The mains filter in a fan-cooled rectifier must be screened from the switching noise of the converter board that faces it, while exhaust air still passes to the rear. With y forward from the case's rear face, u up from mid-height and h out from the input board, filter parts stand up to h = 24 mm and converter parts begin at h = 38.5 mm; fuses lie at y 16 to 39 and u 18 to 56, a choke at y 61 to 103 and u -83 to -41, and above u = -35 the parts beyond y = 57 stay outside. The rear wall's inner face, at y=1.2, has M3 screw holes at h=27 and u=-71.5, -33, 34.5 and 75, between vents 5.1 mm wide centred at h=26.3; M3 threads lie behind the board at y=45.5, u=-14 and 55, and 10,000 shields are needed a year.

A plate between the two boards does the screening, and steel screwed to the case is earthed as well. It is stamped and folded from 0.91 mm galvanised sheet in a progressive die, which suits 10,000 a year. The plate stands at a height of 31 to 32 mm, which leaves about 7 mm to the parts on either side.

Its lower part runs forward to y = 104 mm to cover the choke. Above that it folds down to the board at y = 52 mm, in the gap between the fuses and the parts outside. This wall would block the exhaust, so it has 44 openings of 4.1 x 8.5 mm, 1,530 mm² in all. Its foot turns back under the plate, and two 6.5 mm holes in the plate let a screwdriver and the 5.6 mm screw heads through.

At the rear, the flange widens into ears between the 5.1 mm vents. Elsewhere it covers just 1.6 mm of their width.

The model, in CadQuery:

```python
"""Filter shield. x = h - 35, from the middle of the case; y is as in the brief, and z is u."""

import cadquery as cq

CASE_W = 86
SHEET = 1.21  # thickness of the case's rear wall
SIDE = CASE_W / 2
RELIEF = 1.5
EAR_W = 10
SHIELD_SCREW_X, SHIELD_SCREW_U = -8, (-71.5, -33, 34.5, 75)
M3_CLEAR = 3.4
NUT_HOLE = 4.2
SHIELD_T, SHIELD_X = 0.91, -3.55
SHIELD_U, SHIELD_FLANGE_U, SHIELD_WALL_U = (-95, 80), -76.5, -35
SHIELD_FLANGE_X, SHIELD_EAR_X = -7.7, -12
SHIELD_EARS = [(u, EAR_W) for u in SHIELD_SCREW_U] + [(0, 24)]
SHIELD_WALL_Y, SHIELD_FOOT_Y = 52, 41
SHIELD_END_Y = 104
SHIELD_FOOT_SCREWS, DRIVER_HOLE = [(45.5, -14), (45.5, 55)], 6.5
SHIELD_VENT, SHIELD_VENT_PITCH, SHIELD_VENT_X, SHIELD_VENT_U = (4.1, 8.5), (5.5, 10), -26.9, -27.5
SHIELD_VENTS = [
    (SHIELD_VENT_X + column * SHIELD_VENT_PITCH[0], SHIELD_VENT_U + row * SHIELD_VENT_PITCH[1])
    for column in range(4)
    for row in range(11)
]
BOARD_T = 2.0
STANDOFF_H = 6
BOARD_X = SIDE - STANDOFF_H - BOARD_T


def block(x, y, z):
    """A box between two values on each axis."""
    x, y, z = sorted(x), sorted(y), sorted(z)
    return cq.Workplane("XY", origin=(x[0], y[0], z[0])).box(
        x[1] - x[0], y[1] - y[0], z[1] - z[0], centered=False
    )


skin = SHIELD_T / 2
foot, low, high = skin - BOARD_X, *SHIELD_U
plate = (SHIELD_X - skin, SHIELD_X + skin)
flat_from, flat_to = SHEET + 2 * SHIELD_T, SHIELD_WALL_Y - 1.5 * SHIELD_T
inner, outer = SHIELD_T, 2 * SHIELD_T  # bend radii

flange = (
    cq.Workplane("XY", origin=(0, 0, SHIELD_FLANGE_U))
    .moveTo(SHIELD_FLANGE_X, SHEET)
    .lineTo(plate[1] - outer, SHEET)
    .tangentArcPoint((outer, outer))
    .lineTo(plate[1], flat_to - skin)
    .lineTo(plate[0], flat_to - skin)
    .lineTo(plate[0], flat_from)
    .tangentArcPoint((-inner, -inner))
    .lineTo(SHIELD_FLANGE_X, SHEET + SHIELD_T)
    .close()
    .extrude(high - SHIELD_FLANGE_U)
)

wall = (
    cq.Workplane("XY", origin=(0, 0, SHIELD_WALL_U))
    .moveTo(plate[1], flat_from)
    .lineTo(plate[1], flat_to)
    .tangentArcPoint((-outer, outer))
    .lineTo(foot - skin + outer, SHIELD_WALL_Y + skin)
    .tangentArcPoint((-outer, -outer))
    .lineTo(foot - skin, SHIELD_FOOT_Y)
    .lineTo(foot + skin, SHIELD_FOOT_Y)
    .lineTo(foot + skin, flat_to)
    .tangentArcPoint((inner, inner))
    .lineTo(plate[0] - inner, SHIELD_WALL_Y - skin)
    .tangentArcPoint((inner, -inner))
    .lineTo(plate[0], flat_from)
    .close()
    .extrude(high - SHIELD_WALL_U)
)

shield = flange.union(wall).union(
    block(plate, (flat_from, SHIELD_END_Y), (low, SHIELD_WALL_U - RELIEF))
)
for u, width in SHIELD_EARS:
    shield = shield.union(
        block((SHIELD_EAR_X, SHIELD_FLANGE_X), (SHEET, SHEET + SHIELD_T), (u - width / 2, u + width / 2))
    )

nut_holes = (
    cq.Workplane("XZ")
    .pushPoints([(SHIELD_SCREW_X, u) for u in SHIELD_SCREW_U])
    .circle(NUT_HOLE / 2)
    .extrude(-(SHEET + SHIELD_T))
)
vents = (
    cq.Workplane("XZ", origin=(0, SHIELD_WALL_Y, 0))
    .pushPoints(SHIELD_VENTS)
    .rect(*SHIELD_VENT)
    .extrude(SHIELD_T, both=True)
)
shield = shield.cut(nut_holes).cut(vents)

for x, d in ((foot, M3_CLEAR), (SHIELD_X, DRIVER_HOLE)):
    shield = shield.cut(
        cq.Workplane("YZ", origin=(x, 0, 0))
        .pushPoints(SHIELD_FOOT_SCREWS)
        .circle(d / 2)
        .extrude(SHIELD_T, both=True)
    )

result = shield
```
